Design the outer half of a toy-size gearbox, 40,000 a year, for dry indoor use. From the output axis and the seam with the inner half, whose outline is 22.5 mm high and runs from 11.25 mm ahead to a motor neck ending 37 mm behind, it bears a 5.8 mm acetal journal above a 17.2 mm gear that ends 8.2 mm out, with an 18.7 mm gear nearer the seam that ends 0.6 mm out; a 2 mm pin, 11.25 mm behind, ends 10.4 mm out and carries a gear that is 14.5 mm across up to 5.4 mm out and 7.3 mm across up to 8.2 mm out; a motor of 20 mm diameter, flatted to 15 mm, starts 27 mm behind, its 6 mm nose reaching 1.6 mm and its 6.3 mm pinion 9.5 mm ahead of that; two M3 screws pass 20 mm behind, 17.5 mm apart, two 2.2 mm screws 24 mm behind, 12.6 mm apart, into 3.7 mm spigots that stand 1 mm out of the inner half, and a strap with a 4 × 4.4 mm eye hooks on 32 mm behind. The wheel's hub starts 10.8 mm out, its rim 13.5 mm out; the wheel can bring 30 N sideways at 32.5 mm radius, and the shaft's other bearing is 7 mm inside the seam.

At this volume a moulded ABS shell can hold bearings, motor pocket and hook in one piece. The gear room and the motor pocket open toward the seam, where the mould parts. Walls are 1.3 mm round the gears, 1.05 to 1.15 mm round the motor and down to 0.75 mm outside the M3 screws, and the shell is 10 mm deep.

The shaft bore is 5.96 mm, for 0.16 mm of play with grease. Its collar runs from 8.3 to 10.3 mm: 0.1 mm above the gear, and 0.5 mm short of the hub. A sideways push loads it with 30 × 32.5/16.3 = 60 N. That is about 6 MPa on 1.7 mm of bearing length, which ABS bears for a moment.

The pin ends above the shell's face, so a small boss rises to 11.6 mm and closes over it, still inside the rim's 13.5 mm. The two small screws seat 7.9 mm out, with their heads sunk below the face. The hook has a square front that holds the strap and a sloped rear that lets it slide on.

CAD program (CadQuery, mm):

```python
"""Gearbox cover."""

import math
import cadquery as cq

DRAFT = 0.6
SOCKET_DEPTH = 11
CASE_H, CASE_WALL, NOSE_R = 22.5, 1.3, 9
CASE_DEPTH, COVER_DEPTH = 8.7, 10
NOSE, STEP, NECK_END = -CASE_H / 2, 27.2, 37
BOLT_X, BOLT_PITCH, BOLT_HOLE = 20, 17.5, 3.2  # standard TT gearmotor mounting
CASE_SCREW_X, CASE_SCREW_Y, CASE_SCREW_SEAT = 24, 6.3, 7.9
HOOK_X = 32
HOOK_L = 3.6
HOOK_W = 4
SHAFT_OUT = 21.8
SHAFT_PLAY = 0.16
HUB_END = SHAFT_OUT - SOCKET_DEPTH
COVER_JOURNAL = 5.8
GEAR_PIN_D, GEAR_PIN_L, GEAR_PIN_Z = 2, 18, -7.6  # ISO 2338
MODULE = 0.5
END_PLAY = 0.1
CROWN_ROOT = -3.35
CROWN_PINION = (9, 0.3, CROWN_ROOT, 1.2)
IDLER_WHEEL = (36, -0.3, -1.6, 0.6)
OUTPUT_WHEEL = (33, -0.3, 5.8, 8.2)
PIN_X = MODULE * (CROWN_PINION[0] + IDLER_WHEEL[0]) / 2
MOTOR_X = 27
MOTOR_D = 20
MOTOR_FLATS = 15
MOTOR_NOSE_D = 6
MOTOR_NOSE_L = 1.6


def nosed(x0, x1, width, r, height):
    """A drafted block from z = 0 with its two corners at x0 rounded."""
    plan = cq.Sketch().push([((x0 + x1) / 2, 0)]).rect(x1 - x0, width).reset().vertices("<X").fillet(r)
    return cq.Workplane("XY").placeSketch(plan).extrude(height, taper=DRAFT)


def rib(x0, x1, y0, y1, height):
    """A drafted rectangular wall, pad or pocket."""
    return (
        cq.Workplane("XY")
        .center((x0 + x1) / 2, (y0 + y1) / 2)
        .rect(abs(x1 - x0), abs(y1 - y0))
        .extrude(height, taper=DRAFT)
    )


def boss(x, y, d, z0, z1, draft=DRAFT):
    """A drafted round boss or cored hole, d across at z0."""
    height = abs(z1 - z0)
    end_r = d / 2 - height * math.tan(math.radians(draft))
    return cq.Workplane(
        obj=cq.Solid.makeCone(d / 2, end_r, height, cq.Vector(x, y, z0), cq.Vector(0, 0, z1 - z0))
    )


def rod(plane, x, y, d, start, end):
    """A plain round pin or hole."""
    return cq.Workplane(plane).workplane(offset=start).center(x, y).circle(d / 2).extrude(end - start)


def lead_in(x, y, d, z, size=0.3):
    """Chamfers the mouth at z of a hole that runs on upward."""
    return boss(x, y, d + 2 * size + 0.2, z - 0.1, z + size + 0.1, 45)


roof, thrust = COVER_DEPTH - CASE_WALL, OUTPUT_WHEEL[3] + END_PLAY

# Shell and motor neck
cover = (
    rod("YZ", 0, 0, CASE_H - 0.2, STEP - 1, NECK_END + 1)
    .intersect(rib(0, NECK_END, -CASE_H, CASE_H, CASE_DEPTH))
    .union(nosed(NOSE, STEP, CASE_H, NOSE_R, COVER_DEPTH))
    .cut(nosed(NOSE + CASE_WALL, BOLT_X - 2.9, CASE_H - 2 * CASE_WALL, NOSE_R - CASE_WALL, roof))
    .cut(boss(PIN_X, 0, 17.8, 0, roof))
    .cut(rib(PIN_X, MOTOR_X - MOTOR_NOSE_L + 0.2, -3.7, 3.7, 6.6))
)

# Pocket and nose seat of the size 130 motor
motor = rod("YZ", 0, 0, MOTOR_D + 0.2, MOTOR_X, MOTOR_X + NECK_END).intersect(
    cq.Workplane("YZ")
    .workplane(offset=MOTOR_X - 1)
    .rect(MOTOR_D + 1, MOTOR_FLATS + 0.1)
    .extrude(NECK_END + 2)
)
cover = (
    cover.cut(motor)
    .cut(rib(MOTOR_X - 0.08, MOTOR_X + 4, -6, 6, (MOTOR_FLATS + 0.1) / 2))
    .cut(rod("YZ", 0, 0, MOTOR_NOSE_D + 0.06, MOTOR_X - 3, MOTOR_X + 1))
)

# Strap hook
hook = (
    cq.Workplane("XZ", origin=(HOOK_X, 0, CASE_DEPTH))
    .polyline([(0, -0.1), (HOOK_L, -0.1), (HOOK_L, 0.4), (1.2, 1.7), (0, 1.7)])
    .close()
    .extrude(HOOK_W / 2, both=True)
)
cover = cover.union(hook)

# Bolt holes
for side in (-1, 1):
    cover = cover.cut(boss(BOLT_X, side * BOLT_PITCH / 2, BOLT_HOLE + 0.1, COVER_DEPTH, 0, 0.5))
    cover = cover.cut(rib(BOLT_X + 2.8, STEP - 1.5, side * 8.8, side * (CASE_H / 2 - 1.15), 6.2))

# Nose tab, output shaft bearing and gear pin seat
cover = (
    cover.union(rib(NOSE - 1, NOSE + 1, -0.9, 0.9, 1.4))
    .union(boss(0, 0, COVER_JOURNAL + 2.8, roof, thrust))
    .union(boss(0, 0, COVER_JOURNAL + 2.8, COVER_DEPTH, HUB_END - 0.5))
    .cut(rod("XY", 0, 0, COVER_JOURNAL + SHAFT_PLAY, 0, HUB_END))
    .cut(lead_in(0, 0, COVER_JOURNAL + SHAFT_PLAY, thrust))
    .union(boss(PIN_X, 0, 4.4, roof, thrust))
    .union(boss(PIN_X, 0, 4.6, COVER_DEPTH, COVER_DEPTH + 1.6, draft=5))
    .cut(rod("XY", PIN_X, 0, GEAR_PIN_D + 0.04, 0, GEAR_PIN_Z + GEAR_PIN_L + 0.3))
    .cut(lead_in(PIN_X, 0, GEAR_PIN_D, thrust))
)

# Case screws
for side in (-1, 1):
    cover = (
        cover.cut(boss(CASE_SCREW_X, side * CASE_SCREW_Y, 3.8, 0, 1.15, 3))
        .cut(boss(CASE_SCREW_X, side * CASE_SCREW_Y, 2.5, 0, CASE_SCREW_SEAT, 0.5))
        .cut(boss(CASE_SCREW_X, side * CASE_SCREW_Y, 4.4, COVER_DEPTH, CASE_SCREW_SEAT))
    )

result = cover
```
